- Turns in a drone's direct-drive motor and ties the rotor to its bearings. If it lets go, the propeller leaves.
- Datum: the motor's mounting face, z up.
- Two 6800 bearings, 10 mm bore, from z = 0 to 5 and 15 to 20. Under them lie a 0.5 mm shim and a 1 mm circlip for 10 mm shafts.
- The rotor bell is pressed on: bore 12 H6 from z = 22 to 26.2. Above z = 26.5 it is open to 15 mm.
- A cap with a 10.1 mm bore lies at z = 28, 0.6 mm thick. The propeller sits on it, with a 10 mm bore to be centred.
- Nothing may reach below z = -3.
- Lift 47 N; tilt about 6.2 N m at full thrust, estimated; up to 3,200 rpm.
- Wet air. 720 a year, and every gram counts.

Lift must not depend on a press fit alone. I put a 14 mm head above the bell and a circlip groove, 9.6 mm across, under the lower bearing. The bell then pushes on the head and the circlip presses up on the lower bearing.

The shaft is turned in one line of steps from stainless 303, which cuts freely and needs no coating against rain. Journal, bell seat and pilot are ground. The journal is 10.005 mm for a light press in the bearings. The seat is 12.04 mm, so the bell grips by 0.025 to 0.044 mm. A 9.98 mm pilot rises to z = 35 and centres the propeller over 5.9 mm.

A 7 mm bore runs right through. It removes half of the journal's metal and only a quarter of its bending strength: 6.2 N m on 75 mm³ gives 83 MPa. The lower end stops at z = -2.5.

The model, in CadQuery:

```python
"""Motor shaft."""

import cadquery as cq

EDGE = 0.5  # lead-in chamfers
MOTOR_H = 28
BEARING_BORE = 10
BEARING_TOP = 20
BEARING_PRESS = 0.005
SHAFT_SEAT_D, SHAFT_PRESS, SHAFT_HEAD_D, SHAFT_HEAD_Z = 12, 0.04, 14, 26.5
SHAFT_FOOT, SHAFT_TOP, SHAFT_BORE = -2.5, 35, 7
SHIM_T, CLIP_T, CLIP_GROOVE_D, CLIP_GROOVE_W = 0.5, 1, 9.6, 1.1  # DIN 471, 10 x 1
PROP_PILOT = 10


def half_section(points):
    """The face inside (radius, z) points, to revolve about z."""
    return cq.Workplane("XZ").polyline(points).close()


def groove_section(diameter, z0, z1):
    return half_section([(diameter / 2, z0), (diameter, z0), (diameter, z1), (diameter / 2, z1)])


JOURNAL_R = (BEARING_BORE + BEARING_PRESS) / 2
SHAFT_SEAT_R, SHAFT_PILOT_R = (SHAFT_SEAT_D + SHAFT_PRESS) / 2, PROP_PILOT / 2 - 0.01
SHAFT_LOWER = [(JOURNAL_R - 0.3, SHAFT_FOOT), (JOURNAL_R, SHAFT_FOOT + 0.4), (JOURNAL_R, BEARING_TOP), (SHAFT_SEAT_R - 0.3, BEARING_TOP),
               (SHAFT_SEAT_R, BEARING_TOP + 0.8), (SHAFT_SEAT_R, SHAFT_HEAD_Z), (SHAFT_HEAD_D / 2, SHAFT_HEAD_Z), (SHAFT_HEAD_D / 2, MOTOR_H - 0.3)]
SHAFT_UPPER = [(SHAFT_PILOT_R, MOTOR_H - 0.3), (SHAFT_PILOT_R, SHAFT_TOP - EDGE), (SHAFT_PILOT_R - EDGE, SHAFT_TOP)]
CLIP_GROOVE = (CLIP_GROOVE_D, -SHIM_T - CLIP_T, -SHIM_T - CLIP_T + CLIP_GROOVE_W)

shaft = (
    half_section([(0, SHAFT_FOOT), *SHAFT_LOWER, *SHAFT_UPPER, (0, SHAFT_TOP)])
    .revolve(360, (0, 0, 0), (0, 1, 0))
    .cut(groove_section(*CLIP_GROOVE).revolve(360, (0, 0, 0), (0, 1, 0)))
    .faces(">Z")
    .workplane(origin=(0, 0, SHAFT_TOP))
    .hole(SHAFT_BORE)
)

result = shaft
```
